- The link between elbow pitch joint and wrist roll joint of a robot arm.
- Datum: where pitch axis (y) and forearm axis (z) cross; mm.
- Pitch joint: output face at y = 27.5, 62 across, with six M3 threads on a 42 circle and two 4 mm dowels on a 40 circle, at x = 10, z = ±17.3. Its fixed barrel, 72.4 across, ends at y = 16; the forearm swings ±135° round it.
- A round cover, 62 across, closes the side away from the joint. Two M2 x 14 screws at x = ±24, z = 0 hold it to the forearm.
- Roll joint: a 52 mm cylinder that enters the forearm's end at z = 121.5 and reaches 44.1 in. Six radial M2.5 threads lie at z = 117. The next link is 60 across there.
- Leads run inside, from the pitch joint's centre to the roll joint.
- Pitch torque 30 N m, peak 48 N m.
- 200 a year; tooling for the shape at most €5,000.

An offset ear, a hollow neck and a round tube in one piece suit a casting. At 200 a year a sand pattern fits the tooling limit, where a die would not. I pour it in A356 and mill only the joint faces, bores and holes.

The ear has a 3.5 mm web on the output face, with a 20 mm hole for the leads. Two dowels carry the torque. They stand 120° apart, so 34.6 mm from each other: 48 / 0.0346 = 1,390 N each at peak, or 112 MPa on the 3.1 mm of web clear of each pin's chamfer. Inboard of the ear, metal is cut back to 75 mm across, which clears the barrel by 1.3 mm.

The tube is 60 mm outside and bored 52 mm, down to z = 76.9. The core enters through this open end, which also holds it in the mould. Inside, the hollow opens into the ear's chamber, so the leads never go outside. Neck walls are about 3 mm or more. Peak bending gives some 7 MPa in the neck, so casting sets the wall, not strength.

The bore's end at z = 76.9 sets the outside on the -y side. With the outside at y = -22 at z = 70, only 1.1 mm of wall would be left at the bore's corner, and a sand casting's scatter can use that up. So it stands at y = -27 there, which leaves 3 mm. The core follows it out to y = -19: at y = -16 the metal at z = 70 would be 11 mm deep instead of 8 mm, and more apt to shrink porous.

CAD program (build123d, mm):

```python
"""Forearm."""

import math
from bisect import bisect
from dataclasses import dataclass, replace
from functools import cache
from build123d import *

UP = (0, 0, 1)
DOWN = (0, 0, -1)
BACK = (0, 1, 0)
SIDES = (-1, 1)
TURNED_BACK = Rot(0, 180, 0)
CAP_HEAD = "ISO4762"
SUNK_HEAD = "ISO10642"
TAPPING = "TAPPING"
DOWEL = "ISO 8734"
PITCH = {2: 0.4, 2.5: 0.45, 3: 0.5, 4: 0.7, 5: 0.8, 6: 1, 8: 1.25, 20: 1.5}
TAP_DRILL = {2: 1.6, 2.5: 2.05, 3: 2.5, 4: 3.3, 5: 4.2, 6: 5, 8: 6.8, 20: 18.5, 2.9: 2.3, 3.5: 2.8}
CLEARANCE = {2: 2.4, 2.5: 2.9, 3: 3.4, 4: 4.5, 5: 5.5, 6: 6.6, 8: 9, 2.9: 3.4, 3.5: 4.1}
COUNTERBORE = {2: 4.3, 2.5: 5, 3: 6.5, 4: 8.2, 5: 9.5, 6: 11, 8: 15, 2.9: 7, 3.5: 8.5}
SUNK_HEAD_RATIO = 2.24
DOWEL_PLAY = 0.03
LEAD = 0.4  # lead-in chamfer


@dataclass(frozen=True)
class Screws:
    """A pattern of like screws or dowels. Each seat is where a head bears and the way out; grip is the length that is clamped."""
    kind: str
    d: float
    length: float
    grip: float
    seats: tuple

    @property
    def size(self):
        return f"{'' if self.kind == TAPPING else 'M'}{self.d:g}x{self.length:g}"

    @property
    def planes(self):
        return [Plane(at, z_dir=out) for at, out in self.seats]

    def moved(self, place):
        return replace(self, seats=tuple((point(place, at), heading(place, out)) for at, out in self.seats))


def point(frame, at):
    return tuple(round(v, 4) for v in (frame * Pos(*at)).position)


def heading(frame, way):
    return tuple(round(v, 7) for v in (frame * Pos(*way)).position - frame.position)


def span(width, middle=0):
    return (middle - width / 2, middle + width / 2)


def polar(r, degrees, z=0):
    return (r * math.cos(math.radians(degrees)), r * math.sin(math.radians(degrees)), z)


def facing(out, places):
    return tuple((at, out) for at in places)


def bolt_circle(d, z, out, count=6, start=0):
    return facing(out, [polar(d / 2, start + k * 360 / count, z) for k in range(count)])


def radial(r, z, count, start=30):
    return tuple((polar(r, start + k * 360 / count, z), polar(1, start + k * 360 / count)) for k in range(count))


FLANGE_T, PILOT_H = 6, 2
RING_START = 11.5
FLANGE_SCREW_Z = 3  # radial screws, under a band
ROLL_SPLIT_Z = RING_START  # where two links part
COLLAR_BAND = ROLL_SPLIT_Z - FLANGE_SCREW_Z
SHAFT_START = 9
BULKHEAD_T = 5
WINDING_H = 1.5
BRAKE_H = 9
BRAKE_D = 40
ENCODER_ROOM = 7.5
BOARD_T = 1.6
COVER_T = 2.5
STAY_H = 1.5
WAVE_H = 0.8


@dataclass(frozen=True)
class Module:
    """One size of joint module, and the barrel of the link that holds it."""
    name: str
    d: float
    barrel_d: float
    reducer_end: float
    stack: float
    stator_bore: float
    shaft_d: float
    shaft_bearing_d: float
    stem_d: float
    stem_bearing_d: float
    cable_bore: float
    screw_d: float
    ring_screw_z: float  # the radial screws in the fixed ring stand 1.7 diameters or more from the link's end
    radial_count: int  # a roll joint takes them all, a barrel six
    band_w: float
    brake: bool
    ratio: int
    rated: float
    speed: float
    amps: float  # in the motor's leads, at the rated torque
    lead: str
    pins_in: int  # of the power plugs, 3 A each
    pins_out: int
    output_count: int
    BRAKE_LEAD = 138

    body_d = property(lambda m: m.d - 0.5)
    stator_d = property(lambda m: m.d - 14)  # also the pilots and the chambers
    bolt_d = property(lambda m: m.d - 7.2)  # leaves walls of 0.85 and 0.9 beside a counterbore
    stator_start = property(lambda m: m.reducer_end + BULKHEAD_T)
    rotor_start = property(lambda m: m.stator_start + WINDING_H)
    rotor_end = property(lambda m: m.rotor_start + m.stack)
    stator_end = property(lambda m: m.rotor_end + WINDING_H)
    rear_start = property(lambda m: m.stator_end + 1)
    rear_bearing = property(lambda m: m.rear_start - WAVE_H)
    front_end = property(lambda m: m.rear_start + PILOT_H)
    chamber = property(lambda m: m.rear_start + BULKHEAD_T)
    encoder = property(lambda m: m.chamber + BRAKE_H * m.brake)
    shaft_end = property(lambda m: m.encoder + 3.5)
    stem_end = property(lambda m: m.encoder + 5.5)
    board = property(lambda m: m.encoder + ENCODER_ROOM)
    end = property(lambda m: m.board + BOARD_T + COVER_T)
    mouth = property(lambda m: m.board + BOARD_T + STAY_H)  # where the leads leave the stem's liner or slip ring
    seat_y = property(lambda m: m.cable_bore / 2 - 2.2)
    sockets = property(lambda m: {ref: (min(m.lead_r - 2.5, 20), angle) for ref, angle in (("J1", 25), ("J2", -35), ("J3", 92), ("J4", -90))})  # power and signals, in and out
    lead_seats = property(lambda m: {"power": (0, m.seat_y, 2.9), "signals": (1.1, -m.seat_y, 1.4), "camera": (-0.65, -m.seat_y, 2.2)})  # x, y, d
    tube_band = property(lambda m: m.ring_screw_z - ROLL_SPLIT_Z)
    rebate = property(lambda m: m.ring_screw_z + m.band_w / 2 + 0.2)  # where a barrel's band seat ends
    relief_d = property(lambda m: m.barrel_d + 11)
    ear_relief_d = property(lambda m: m.barrel_d + 3)
    lead_r = property(lambda m: m.stator_d / 2 - 2.5)
    flats = property(lambda m: ((SHAFT_START, m.reducer_end - PILOT_H - 1), (m.chamber + 0.5, m.shaft_end))[:1 + m.brake])

    spline_screws = property(lambda m: Screws(CAP_HEAD, 2.5, 6, 2.8, bolt_circle(m.bolt_d, FLANGE_T - 2.8, DOWN, *((12, 15) if m.brake else (6, 0)))))
    reducer_screws = property(lambda m: Screws(CAP_HEAD, 2.5, 20, 16, bolt_circle(m.bolt_d, m.reducer_end + 16, UP)))
    rear_screws = property(lambda m: Screws(CAP_HEAD, 2.5, 12, 7, bolt_circle(m.bolt_d, m.front_end + 7, UP, 3, 30)))
    cover_screws = property(lambda m: Screws(SUNK_HEAD, 2, 8, BOARD_T + COVER_T, bolt_circle(m.bolt_d, m.end, UP, 3, 90)))
    brake_screws = property(lambda m: Screws(CAP_HEAD, 2.5, 10, 5.8, bolt_circle(BRAKE_D - 6, m.chamber + 5.8, UP, 2, 90)))
    output_screws = property(lambda m: Screws(SUNK_HEAD, 3, 8, WEB_T, bolt_circle(m.d - 20, -WEB_T, DOWN, m.output_count, 30 - 180 / m.output_count)))
    output_dowels = property(lambda m: Screws(DOWEL, 4 if m.brake else 3, 8, WEB_T, bolt_circle(m.d - 22, -WEB_T, DOWN, 3, 90 - 360 / m.output_count)[:2]))  # they carry the torque, and fit one way only
    barrel_screws = property(lambda m: m.radial_screws(m.ring_screw_z, m.barrel_d, 6))

    def radial_screws(self, z, link_d, count=None):
        seat = link_d / 2 - BAND_T - 0.1
        return Screws(SUNK_HEAD, self.screw_d, 10 if self.screw_d == 3 else 8, seat - self.d / 2, radial(seat, z, count or self.radial_count))


SMALL = Module("S", d=52, barrel_d=60, reducer_end=20, stack=10, stator_bore=24, shaft_d=17, shaft_bearing_d=23, stem_d=10, stem_bearing_d=15,
               cable_bore=8, screw_d=2.5, ring_screw_z=16, radial_count=6, band_w=6, brake=False, ratio=80, rated=10, speed=225, amps=2.3, lead="AWG22",
               pins_in=4, pins_out=4, output_count=6)
MEDIUM = Module("M", d=62, barrel_d=72, reducer_end=22, stack=14, stator_bore=30, shaft_d=20, shaft_bearing_d=27, stem_d=12, stem_bearing_d=18,
                cable_bore=10, screw_d=2.5, ring_screw_z=16.5, radial_count=6, band_w=6, brake=True, ratio=80, rated=30, speed=225, amps=7, lead="AWG18",
                pins_in=6, pins_out=4, output_count=6)
J4_SPLIT = 121.5
GAP, BAND_T, BAND_SINK, WEB_T, WEB_HOLE = 0.5, 1, 1.5, 3.5, 20
CAP_EDGE = 1.5
CAP_LEDGE = 3
CORE_PRINT = 25


@dataclass(frozen=True)
class Link:
    """A cast link between a pitch joint and a round end. Rows are z, half width, back, front and fullness; room is the cored hollow."""
    pitch: Module
    split: float  # y of the pitch joint's parting
    roll: Module
    length: float
    tube_d: float
    seat: float  # depth of the bore in the round end
    band: float  # from the round end to its band
    rows: tuple
    room: tuple

    end = property(lambda k: k.length - GAP / 2)
    output = property(lambda k: k.split + RING_START)  # y of the pitch module's output face
    cap_seat = property(lambda k: k.rows[0][3] - 3)
    pitch_frame = property(lambda k: Location(Plane((0, k.output, 0), x_dir=(0, 0, 1), z_dir=(0, -1, 0))))
    tube_screws = property(lambda k: k.roll.radial_screws(k.length - k.band, k.tube_d))

    @property
    def cap_screws(self):
        top = self.cap_seat + CAP_EDGE
        length = 2 * math.floor((top - self.output - 0.3) / 2)
        seat = self.output + 0.3 + length
        return Screws(SUNK_HEAD, 2, length, length + 0.3 - WEB_T, facing(BACK, [(s * (self.pitch.d / 2 - 7), seat, 0) for s in SIDES]))


FOREARM = Link(MEDIUM, 16, SMALL, J4_SPLIT, SMALL.barrel_d, SMALL.end + 0.5 - ROLL_SPLIT_Z, SMALL.tube_band,
               rows=((0, 36, 7, 44, 5), (14, 34, 7, 44, 4.5), (28, 28, 8, 42, 3.6), (43, 25, 9, 40, 2.7), (56, 25, -4, 37, 2.1), (70, 28, -27, 33, 2), (84, 30, -30, 30, 2)),  # the back at z = 70 keeps 3 mm of wall round the bore's end
               room=((20, 11, 32, 38, 3), (33, 13, 32, 38, 3), (45, 18, 17, 35, 2.5), (56, 20.5, 3, 33, 2.1), (70, 23.5, -19, 27, 2), (84, 24, -24, 24, 2)))


def outline(corners):
    """A face from corners (x, y) or (x, y, fillet radius)."""
    with BuildSketch(mode=Mode.PRIVATE) as sketch:
        flat = [c[:2] for c in corners]
        clockwise = sum(a[0] * b[1] - a[1] * b[0] for a, b in zip(flat, flat[1:] + flat[:1])) < 0
        Polygon(*(flat[::-1] if clockwise else flat), align=None)
        for x, y, r in (c for c in corners if len(c) == 3 and c[2]):
            fillet(sketch.vertices().sort_by_distance((x, y, 0))[0], r)
    return sketch.face()


def turned(steps, places=(Location(),), mode=Mode.ADD):
    """A revolve about z from corners (diameter, z) or (diameter, z, chamfer), at each place."""
    corners = [Vector(s[0] / 2, s[1]) for s in steps]
    profile = []
    for k, (step, at) in enumerate(zip(steps, corners)):
        beside = (corners[k - 1], corners[(k + 1) % len(corners)])
        profile += [at + (other - at).normalized() * step[2] for other in beside] if len(step) == 3 else [at]
    solid = revolve(Plane.XZ * outline([(p.X, p.Y) for p in profile]), Axis.Z, mode=Mode.PRIVATE)
    add([place * solid.solid() for place in places], mode=mode)


def ring(outer, inner, z, lead=0, places=(Location(),), mode=Mode.ADD):
    edge = (lead,) if lead else ()
    turned([(inner, z[0], *edge), (outer, z[0], *edge), (outer, z[1], *edge), (inner, z[1], *edge)], places, mode)


def clear_for(screws, sink=0.0):
    """Clearance holes over the grip, with countersinks; sink is how deep the heads lie."""
    hole, floor = CLEARANCE[screws.d], -screws.grip - 0.3
    if screws.kind == SUNK_HEAD:
        head = SUNK_HEAD_RATIO * screws.d
        mouth = [(hole, (hole - head) / 2), (head + 2 * sink, sink)] if sink <= 3 else [(hole, (hole - head) / 2), (head + 0.2, 0.1), (head + 0.2, sink)]
    else:
        mouth = [(hole, 0), (COUNTERBORE[screws.d], 0), (COUNTERBORE[screws.d], sink)] if sink else [(hole, 0)]
    turned([(0, floor), (hole, floor), *mouth, (0, sink)], screws.planes, Mode.SUBTRACT)


def thread_end(screws):
    return screws.length + 1.5 * PITCH[screws.d] + 0.1


def tap_for(screws, through=0.0):
    """Tapped holes beyond the grip: blind with the drill's run-out, or through a wall. Tapping screws get a pilot hole."""
    core, top = TAP_DRILL[screws.d], 0.2 - screws.grip
    if screws.kind == TAPPING or through:
        d, floor = core if screws.kind == TAPPING else screws.d, -screws.grip - through - 0.3 if through else -screws.length - 1
        steps = [(0, floor), (d, floor), (d, top)]
    else:
        end = -thread_end(screws)
        floor = end - 1.5 * PITCH[screws.d] - 0.1
        steps = [(0, floor - 0.3 * core), (core, floor), (core, end), (screws.d, end), (screws.d, top)]
    turned([*steps, (0, top)], screws.planes, Mode.SUBTRACT)


def slip_for(dowels, wall, play=DOWEL_PLAY):
    """Holes through a wall that goes over dowels."""
    d, floor, top = dowels.d + play, -dowels.grip - 0.3, wall - dowels.grip + 0.3
    turned([(0, floor), (d, floor), (d, top), (0, top)], dowels.planes, Mode.SUBTRACT)


def half_section(z, half, y0, y1, n, n1=None, mid=None, side=1, draft=0.0):
    """One side of a rounded section from y0 to y1, widest at mid. Fullness n is 2 for an ellipse and 6 for nearly square; n1 holds beyond mid."""
    mid, steps, points = (y0 + y1) / 2 if mid is None else mid, 16, []
    for k in range(steps + 1):
        c, s = math.cos(k * math.pi / steps), abs(math.sin(k * math.pi / steps))
        power, depth = (n, mid - y0) if c > 0 else (n1 or n, y1 - mid)
        r = (abs(c) ** power + s ** power) ** (-1 / power)
        points.append(Vector(side * half * r * s if 0 < k < steps else 0, mid - (depth - draft * half * r * s) * r * c, z))
    ways = [Vector(way * side, draft, 0) * (half * math.pi / steps) for way in (1, -1)]
    return Edge.make_spline(points, ways, parameters=list(range(steps + 1)), scale=False)


def even(rows, count, level_ends=False):
    """Rows at even steps, on curves that pass through the given ones and never overshoot them."""
    rates = [[(v - u) / (b[0] - a[0]) for u, v in zip(a, b)] for a, b in zip(rows, rows[1:])]
    first, last = ([1] + [0] * (len(rows[0]) - 1),) * 2 if level_ends else (rates[0], rates[-1])
    slopes = [first, *([2 * p * q / (p + q) if p * q > 0 else 0 for p, q in zip(a, b)] for a, b in zip(rates, rates[1:])), last]
    places, out = [r[0] for r in rows], []
    for i in range(count):
        z = places[0] + i * (places[-1] - places[0]) / (count - 1)
        k = min(bisect(places, z), len(rates)) - 1
        h = places[k + 1] - places[k]
        t = (z - places[k]) / h
        out.append([(1 + 2 * t) * (1 - t) ** 2 * a + t * (1 - t) ** 2 * h * p + t * t * (3 - 2 * t) * b + t * t * (t - 1) * h * q
                    for a, b, p, q in zip(rows[k], rows[k + 1], slopes[k], slopes[k + 1])])
    return out


def lofted(rows, count=16, level_ends=False, draft=0.0):
    """A smooth solid along z through the rows' sections."""
    return Solid.make_loft([Wire([half_section(*row, side=s, draft=draft) for s in SIDES]) for row in even(rows, count, level_ends)])


@cache
def link_body(rows, end, draft=0.0):
    """A loft through the rows, straight from the last one to the end; if it starts on the pitch axis, a half barrel closes it there."""
    with BuildPart(mode=Mode.PRIVATE) as body:
        add(lofted([*rows, (end, *rows[-1][1:])], round((end - rows[0][0]) / 6), True, draft))
        if rows[0][0] == 0:
            side = half_section(*rows[0], draft=draft)
            revolve(Face(Wire([side, Edge.make_line(side @ 1, side @ 0)])), Axis.Y, 180)
    return body.part


def band_groove(d, width, z):
    ring(d + 2, d - 2 * BAND_T, span(width, z), mode=Mode.SUBTRACT)


def round_end(k):
    """The bore, band groove and radial screw holes in a link's round end."""
    floor = k.length - k.seat
    turned([(0, floor), (k.roll.d, floor), (k.roll.d, k.end - LEAD), (k.roll.d + 2 * LEAD, k.end), (0, k.end)], mode=Mode.SUBTRACT)
    rebate = k.band * (k.band != COLLAR_BAND)  # a tube's band seat is open to its end
    band_groove(k.tube_d, k.roll.band_w + rebate, k.length - k.band + rebate / 2)
    clear_for(k.tube_screws, BAND_SINK)


@cache
def ear_link(k):
    """From the ear on a pitch module's output flange, to a tube."""
    m, at, seat = k.pitch, [k.pitch_frame], k.output - k.cap_seat
    face, chamber = RING_START - GAP, m.d - 2 * CAP_LEDGE
    with BuildPart() as link:
        add(link_body(k.rows, k.end))
        add(link_body(k.room, k.length + CORE_PRINT), mode=Mode.SUBTRACT)
        turned([(0, seat - 10), (m.d + 0.4, seat - 10), (m.d + 0.4, seat), (chamber, seat), (chamber, -WEB_T), (WEB_HOLE, -WEB_T, 1), (WEB_HOLE, 0), (m.d, 0),
                (m.d, face, LEAD), (m.ear_relief_d, face), (m.ear_relief_d, face + 25), (0, face + 25)], at, Mode.SUBTRACT)
        clear_for(m.output_screws.moved(k.pitch_frame))
        slip_for(m.output_dowels.moved(TURNED_BACK * k.pitch_frame), WEB_T)
        tap_for(k.cap_screws, WEB_T)
        round_end(k)
    return link.part


result = ear_link(FOREARM)
```
